- Two of these form the fork in which a humanoid's trunk pitches forward and back.
- Datum: the waist's vertical axis at the top of the boom head; x to the back, z up.
- Below: a steel beam 38.1 mm wide, z 7 to 51.5, x −168 to 22. One cheek goes on each side of it.
- Pivot: a 12 mm pin across the fork at (−98, 113). A joint block swings in the fork on a steel sleeve, which the pin clamps between the cheeks.
- Room: the trunk's lugs turn about the pivot and come within 25 mm of it from above.
- Load on each cheek: 1.8 kN down at the pin, from weight and the lean actuators; 1.1 kN fore and aft when the waist is turned hard.
- Two a year, used indoors.

The fork must be exactly as wide as the beam, so flat plates on the beam's sides give the right gap by themselves. They are laser cut from 6.35 mm mild steel and welded on.

Each plate overlaps the beam from z 18 to the top, over a length of 100 mm. That gives a long weld low down, where the fore-and-aft force at the pin has its longest lever.

Upward the plate narrows to a round end, 22 mm above the pin, which clears the trunk's lugs. At z 90 it is 56 mm wide, and 1.1 kN × 23 mm bends it with only 8 MPa. The pin presses on its hole with 1,800 / (12 × 6.35) = 24 MPa.

The laser cuts the pin hole at 11 mm, not at the model's finished 12 mm, which leaves metal to ream. It is drilled and reamed to 12 mm in line through both cheeks after welding. Reamed singly, the holes would follow the weld's pull, and the pin would bind.

The model, in CadQuery:

```python
"""Waist cheek, drawn flat: x and the origin are the brief's, y is the brief's z, and z runs through the thickness."""

import cadquery as cq

THICK = 6.35
WAIST_PIN = (-98, 113)
WAIST_CHEEK = [(-125, 18, 3), (-25, 18, 3), (-25, 55, 5), (-70, 90, 20), (-72, 135, 22), (-123, 135, 22)]


def outline(corners, thick):
    """A polygon plate, with a radius at each corner that names one."""
    plate = cq.Workplane("XY").polyline([c[:2] for c in corners]).close().extrude(thick)
    for x, y, radius in (c for c in corners if len(c) > 2):
        plate = plate.edges("|Z").edges(cq.selectors.NearestToPointSelector((x, y, thick / 2))).fillet(radius)
    return plate


cheek = outline(WAIST_CHEEK, THICK)
cheek = cheek.faces(">Z").workplane(origin=(0, 0, THICK)).pushPoints([WAIST_PIN]).hole(12)

result = cheek
```
